Design the lid for a delivery drone's parcel crate. Three a year.

The crate is a thin-walled box, 140 wide and 260 long. Its top has a rebate 137 x 254, 1.5 deep, with corner radii of 10. Inside the rebate is a ledge around an opening of 128 x 248.

Two hook-and-loop straps, 20 wide, run across the crate and over the lid, 70 mm either side of its middle. They pull the long walls inward, and the lid must keep these apart. In a gust the parcel may press up against the lid with 20 N.

The lid must lie flush, lift out by hand without tools, and weigh as little as possible.

Flush in a rebate 1.5 deep means a plate 1.5 thick. Plywood is stiff for its weight at that thickness, and a laser cuts the whole part in one pass.

The outline is 136.4 x 253, so there is 0.3 of play at each side and 0.5 at each end. That is loose enough to lift out, and close enough to stop the long walls as the straps draw them in. Along the sides the lid overlaps the ledge by 4.2.

Material stays only where something bears on it. Six windows leave two cross bars, each 28 wide, centred under the 20 mm straps. A strip 10 wide joins them along the middle, and a rim runs round the edge.

If the parcel presses up with 20 N, each bar takes 10 N over 128: 10 x 128 / 8 = 160 N mm, and 160 / (28 x 1.5² / 6) = 15 MPa, even if the strap holds it down only at its ends. Window corners have a radius of 8, so that cracks don't start there.

The face grain must run across the crate, along the bars. Plywood of 1.5 has three plies, and with the grain lengthwise only the middle one, 0.5 thick, would carry a bar's load: 160 / (28 x 0.5² / 6) = 137 MPa, enough to break birch. The grain also keeps the bars from bowing as the straps squeeze them. With 12,000 MPa along it, a bar stands π² x 12,000 x 7.9 / 136.4² = 50 N of strap pull; with the grain lengthwise, at about 1,000 MPa, only 4 N. Holding the lid against the gust takes 20 / 4 = 5 N in each strap, so draw the straps snug, not hard.

The part in build123d (millimetres):

```python
"""Cargo lid. The plywood's face grain runs along X, across the crate."""

from build123d import *

CARGO = (140, 260, 140)
LID_T = 1.5
CARGO_EAR = (84, 22, 3)
SEAT_WALL = 1.5

with BuildPart() as lid:
    with BuildSketch():
        RectangleRounded(CARGO[0] - 2 * SEAT_WALL - 0.6, CARGO[1] - 2 * CARGO_EAR[2] - 1, 10)
        for y, long in ((0, 112), (CARGO[1] / 2 - 31, 30), (31 - CARGO[1] / 2, 30)):  # windows, clear of the straps
            with Locations((0, y)):
                with GridLocations(62, 1, 2, 1):
                    RectangleRounded(52, long, 8, mode=Mode.SUBTRACT)
    extrude(amount=LID_T)

result = lid.part
```
